Parents set a car door's child lock with the tip of the car key. The knob they turn drops into a lever below and is kept there by the latch's cover. Heights are from the top of the lever's boss.

- Socket in the boss: 5.75 mm square with 0.6 mm corners, 7.5 mm deep, sides drafted 0.6°.
- Cover: an opening 16.8 mm wide round the knob. A lip 8 mm long overhangs it, 6 to 8 mm from the axis, its underside at 1.9 mm. The roof's outer face is at 5 mm, and the knob should not stand above it.
- Key tip: about 2.5 mm thick and 8 mm wide.
- Turn: 32°, against a detent of about 85 Nmm.
- It must be held without a fastener.
- 200,000 a year; -40 to +80 °C.

The knob is moulded in acetal, parted under its disc. The disc is 16 mm across and nearly fills the cover's opening. At 1.6 mm thick it passes under the lip with 0.3 mm to spare, so the cover alone keeps the knob in and it still turns freely.

The middle rises to 2.9 mm, below the roof. This raised part is at most 5.7 mm in radius and so clears the lip at 6 mm. It gives depth for the key slot: 3 mm wide, 9 mm long and 2 mm deep.

Underneath, a 5.6 mm square goes 7 mm into the socket, which leaves 0.15 mm of play and stops short of the floor. A 2.2 mm hole cores the square to within 1 mm of the disc, to keep it from sinking, and 1.9 mm of plastic remains between hole and key slot.

CAD program (FreeCAD, mm):

```python
"""Child lock knob."""

import math

import FreeCAD as App
import Part
from FreeCAD import Vector

DRAFT = 0.6
KNOB_D = 16
KNOB_T = 1.6
KNOB_SQUARE = (5.6, 7)


def rounded_square(side, radius, z):
    c = side / 2 - radius
    h = side / 2
    up = Vector(0, 0, 1)
    return Part.Wire([
        Part.makeLine(Vector(h, -c, z), Vector(h, c, z)),
        Part.makeCircle(radius, Vector(c, c, z), up, 0, 90),
        Part.makeLine(Vector(c, h, z), Vector(-c, h, z)),
        Part.makeCircle(radius, Vector(-c, c, z), up, 90, 180),
        Part.makeLine(Vector(-h, c, z), Vector(-h, -c, z)),
        Part.makeCircle(radius, Vector(-c, -c, z), up, 180, 270),
        Part.makeLine(Vector(-c, -h, z), Vector(c, -h, z)),
        Part.makeCircle(radius, Vector(c, -c, z), up, 270, 360),
    ])


knob = Part.makeCylinder(KNOB_D / 2, KNOB_T)
boss = Part.makeCone(KNOB_D / 2 - 2.3, KNOB_D / 2 - 2.5, 2.9 - KNOB_T, Vector(0, 0, KNOB_T))
knob = knob.fuse(boss).removeSplitter()
rim = [e for e in knob.Edges if e.BoundBox.ZMin > KNOB_T - 0.1 and e.BoundBox.XMax > KNOB_D / 2 - 0.1]
knob = knob.makeFillet(0.6, rim)
top = [e for e in knob.Edges if e.BoundBox.ZMin > 2.9 - 0.1]
knob = knob.makeFillet(0.5, top)

# turned with the car's key
slot = Part.makeBox(9, 3, 2, Vector(-9 / 2, -3 / 2, 0.9))
knob = knob.cut(slot)

# the square narrows downwards
inset = KNOB_SQUARE[1] * math.tan(math.radians(DRAFT))
peg = Part.makeLoft(
    [
        rounded_square(KNOB_SQUARE[0] - 2 * inset, 0.6 - inset, -KNOB_SQUARE[1]),
        rounded_square(KNOB_SQUARE[0], 0.6, 0),
    ],
    True,
    True,
)
knob = knob.fuse(peg).removeSplitter()

bore_depth = KNOB_SQUARE[1] - 1
bore = Part.makeCone(
    2.2 / 2,
    2.2 / 2 - bore_depth * math.tan(math.radians(DRAFT)),
    bore_depth,
    Vector(0, 0, -KNOB_SQUARE[1]),
)
knob = knob.cut(bore)

result = knob
Part.show(result)
```
